- Long side of a small rover's body. It joins floor to deck and carries two wheel axles.
- Datum: outer surface of the front face, and top of the floor.
- Floor and deck are 6 mm plywood, 81 mm apart. The deck must come off with hand tools.
- Front and rear faces are 6 mm plywood; their outer surfaces are at 0 and 676.
- Axles at 48 and 628, 46 up. Each bearing housing passes through with a 35.95 mm pilot, which must centre in the motor mount behind the wall. Its 60 mm flange has four M4 screws on a 48 mm circle, at 45 degrees.
- A wooden arm, 28 wide and 12 high, slides in along the floor at 358, with 1 mm nut flanges on its top. Its bracket needs an M4 pronged T-nut (5.5 mm barrel) at 358, 26 up.
- A wheel may put 98 N on its axle, 61 mm outside the wall, and 69 N sideways at its tread, 115 mm from the axle.
- Outdoors: dust, some damp. Four a year.

The worst wheel load makes 98 × 61 + 69 × 115 = 13.9 N m at a housing. Its bolts stand 34 mm apart in height, so two of them share 410 N, which 6 mm plywood takes under a 60 mm flange. Laser cutting puts every hole and edge in one flat outline.

- Tabs locate the wall: two in the floor, three in the deck and one in each end face.
- Four T-slots along each long edge take M4 screws, with the nut 10 mm in. The deck can then be unscrewed. The slots are 28 mm deep, and a 25 mm screw reaches 19 mm into them.
- The axle holes are 36.8 mm, clear of the pilot, so the motor mount alone centres the housing.
- The arm's notch is 28.8 wide and 13.4 high, which lets the nut flanges pass.
- Two 5 mm holes near the front take cable ties round the corner; the left wall uses only one.

Paint seals the wood.

The part in FreeCAD (millimetres):

```python
"""Chassis wall."""

import math
import FreeCAD as App
import Part
from FreeCAD import Vector

T = 6
PLAY = 0.4
TAB = 30
M4_HOLE = 4.5
T_SLOT_DEPTH, T_NUT_IN = 28, 10
NUTS = {3: (5.5, 2.4), 4: (7, 3.2)}  # ISO 4032: across flats, height
T_NUTS = {3: (4.5, 11), 4: (5.5, 15)}  # barrel, flange
T_NUT_T = 1
TIE_HOLE = 5
LENGTH = 676
CLEARANCE, BAY_H = 63, 81
FLOOR_Z = CLEARANCE + T
MID_Y = LENGTH / 2
WALL_TABS = (MID_Y - 140, MID_Y + 140)
WALL_SCREWS = (MID_Y - 237, MID_Y - 70, MID_Y + 70, MID_Y + 237)
END_TAB, END_TAB_Z = 18, 112
NOSE_TIE_Y = 13
NOSE_TIE_Z = (96, 128)
AXLE_Z = 115
FRONT_Y = 48
WHEELBASE = 580
HOUSING_HOLE = 36.8
FLANGE_PCD = 48
DISC_Y = 358
ARM_W = 28
ARM_T = 12
BRACE_HOLE = 14


def polar(radius, angle):
    return radius * math.cos(math.radians(angle)), radius * math.sin(math.radians(angle))


def ring(pcd, count=4, start=45):
    return [polar(pcd / 2, start + k * 360 / count) for k in range(count)]


AXLES_Y = (FRONT_Y, FRONT_Y + WHEELBASE)


def place(shape, points, angle=0):
    turned = shape.rotated(Vector(0, 0, 0), Vector(0, 0, 1), angle)
    return [turned.translated(Vector(x, y, 0)) for x, y in points]


def holes(points, d):
    return place(Part.makeCylinder(d / 2, T), points)


def tabs(points, length=TAB, angle=0):
    """Tabs that stand one sheet proud of the edge that the points lie on."""
    return place(Part.makeBox(length, 2 * T, T, Vector(-length / 2, -T, 0)), points, angle)


def notches(points, width, height):
    return place(Part.makeBox(width, 2 * height, T, Vector(-width / 2, -height, 0)), points)


def t_slots(points, angle=0):
    """A slot for an M4 screw that enters the edge, crossed by a pocket for its nut."""
    flats, height = NUTS[4]
    slot = Part.makeBox(M4_HOLE, T_SLOT_DEPTH, T, Vector(-M4_HOLE / 2, 0, 0))
    pocket = Part.makeBox(flats + PLAY, height + PLAY, T, Vector(-(flats + PLAY) / 2, T_NUT_IN, 0))
    return place(slot.fuse(pocket).removeSplitter(), points, angle)


wall = Part.makeBox(LENGTH - 2 * T, BAY_H, T, Vector(T, 0, 0))
wall = wall.multiFuse(
    tabs([(y, 0) for y in WALL_TABS] + [(y, BAY_H) for y in (*WALL_TABS, MID_Y)])
    + tabs([(y, END_TAB_Z - FLOOR_Z) for y in (T, LENGTH - T)], END_TAB, 90)
).removeSplitter()

cuts = t_slots([(y, 0) for y in WALL_SCREWS])
cuts += t_slots([(y, BAY_H) for y in WALL_SCREWS], 180)
cuts += notches([(DISC_Y, 0)], ARM_W + 2 * PLAY, ARM_T + T_NUT_T + PLAY)
cuts += holes([(DISC_Y, ARM_T + BRACE_HOLE)], T_NUTS[4][0])
cuts += holes([(NOSE_TIE_Y, z - FLOOR_Z) for z in NOSE_TIE_Z], TIE_HOLE)
for y in AXLES_Y:
    cuts += holes([(y, AXLE_Z - FLOOR_Z)], HOUSING_HOLE)
    cuts += holes([(y + u, AXLE_Z - FLOOR_Z + v) for u, v in ring(FLANGE_PCD)], M4_HOLE)

result = wall.cut(cuts).removeSplitter()
Part.show(result)
```
